This piece carries the bearings and the sensor housing of an optical encoder on the back of a servo motor. About the shaft's axis it takes two bearings, 21 mm outside and 5 wide, set 2 mm apart, pushed apart with 20 N and then bonded. On the side away from the motor stands a dust ring, 45 mm across with a 0.5 mm chamfer round its foot, which sets the sensor's distance from its disc; three M2 screws hold it at 19.5 mm radius, at 55, 180 and 305 degrees. Toward the motor, a spring plate is held by M2 screws at (0, -15.5) and (0, 14.5) and needs 0.8 mm of free space to flex. Signal wires pass round it at 26.5 mm radius. It runs at about 100 °C, and we need 50,000 a year.

Bonded bearings need a seat that is round and keeps its shape at 100 °C, so I use A380 and not plastic. It is die-cast near to shape, then turned and tapped.

The base is a disc 48 mm across and 4 thick, which clears the wires by 2.5 mm. A boss 24 mm across makes the body 13 mm high: a 1 mm lip, two 5 mm bearings and the 2 mm between them. The bearing bore is 21.02, which leaves a thin film for the adhesive, and the lip's 19 mm bore stops the first outer ring.

A rim 1 mm high keeps the dust ring in place. The ring's chamfer clears the cast fillet inside the rim, so its foot stands flat on the base. On the motor side two round standoffs, 0.8 mm high, hold the spring plate away from the base so that it can flex. All five screw holes go right through, which suits tapping.

The model, in build123d:

```python
"""Encoder body."""

import math
from build123d import *

STOCK = 0.6  # on cast faces that are machined
GLUE = 0.02
WAVE_FITTED = 2
SPRING_SPOTS = [(0, -15.5), (0, 14.5)]
STANDOFF_D, STANDOFF_H = 6.5, 0.8  # room for the plate to flex either way
ENCODER_BEARING = (12, 21, 5, 14.9)  # 6801
BODY_D, BODY_T, BODY_RIM_H, BODY_BOSS_D, BODY_LIP_D, BODY_LIP_T = 48, 4, 1, 24, 19, 1
BODY_H = BODY_LIP_T + 2 * ENCODER_BEARING[2] + WAVE_FITTED
DUST_D = 45
DUST_BOSS_R = 19.5
DUST_ANGLES = (55, 180, 305)


def tan(degrees):
    return math.tan(math.radians(degrees))


def polar(r, degrees):
    return r * math.cos(math.radians(degrees)), r * math.sin(math.radians(degrees))


def half_section(points):
    """The (radius, z) outline of a turned shape."""
    with BuildSketch(Plane.XZ) as section:
        Polygon(*points, align=None)
    return section.sketch


def taper_pin(d, z0, z1, draft):
    """A cored hole or a boss: d across at z0, narrowing toward z1."""
    return half_section([(0, z0), (d / 2, z0), (d / 2 - abs(z1 - z0) * tan(draft), z1), (0, z1)])


def cored(d, z0, z1, draft):
    with BuildPart() as pin:
        revolve(taper_pin(d, z0, z1, draft), Axis.Z)
    return pin.part


DUST_SPOTS = [polar(DUST_BOSS_R, a) for a in DUST_ANGLES]
BODY_SEAT_R = ENCODER_BEARING[1] / 2 + GLUE / 2
DUST_SEAT_R = DUST_D / 2 + 0.1
BODY_BORE = [(BODY_SEAT_R + 0.3, BODY_H), (BODY_SEAT_R, BODY_H - 0.3), (BODY_SEAT_R, BODY_LIP_T), (BODY_LIP_D / 2, BODY_LIP_T)]


def body_casting():
    rim, top, lean = BODY_T + BODY_RIM_H, BODY_H + STOCK, tan(3)
    with BuildPart() as casting:
        add(cored(BODY_D + 2 * STOCK + 0.3, 0, rim, 3))
        with Locations(*SPRING_SPOTS):
            add(cored(STANDOFF_D, 0, -STANDOFF_H - STOCK, 6))
        add(cored(2 * (DUST_SEAT_R + BODY_RIM_H * tan(8)), rim, BODY_T, 8), mode=Mode.SUBTRACT)
        add(cored(BODY_BOSS_D + 2 * (top - BODY_T) * lean, BODY_T, top, 3))
        fillet([e for e in casting.edges() if abs(e.center().Z - BODY_T) < 0.01 and e.radius < BODY_BOSS_D], 0.8)
        add(cored(ENCODER_BEARING[1] - STOCK, top, BODY_LIP_T + STOCK, 2.8), mode=Mode.SUBTRACT)
        add(cored(BODY_LIP_D - STOCK, BODY_LIP_T + STOCK, 0, 6), mode=Mode.SUBTRACT)
    return casting.part


with BuildPart() as body:
    add(body_casting())
    revolve(half_section([(BODY_LIP_D / 2, -STANDOFF_H), (BODY_D / 2, -STANDOFF_H), (BODY_D / 2, BODY_H), *BODY_BORE]), Axis.Z, mode=Mode.INTERSECT)
    with Locations(*DUST_SPOTS, *SPRING_SPOTS):
        Hole(2 / 2)

result = body.part
```
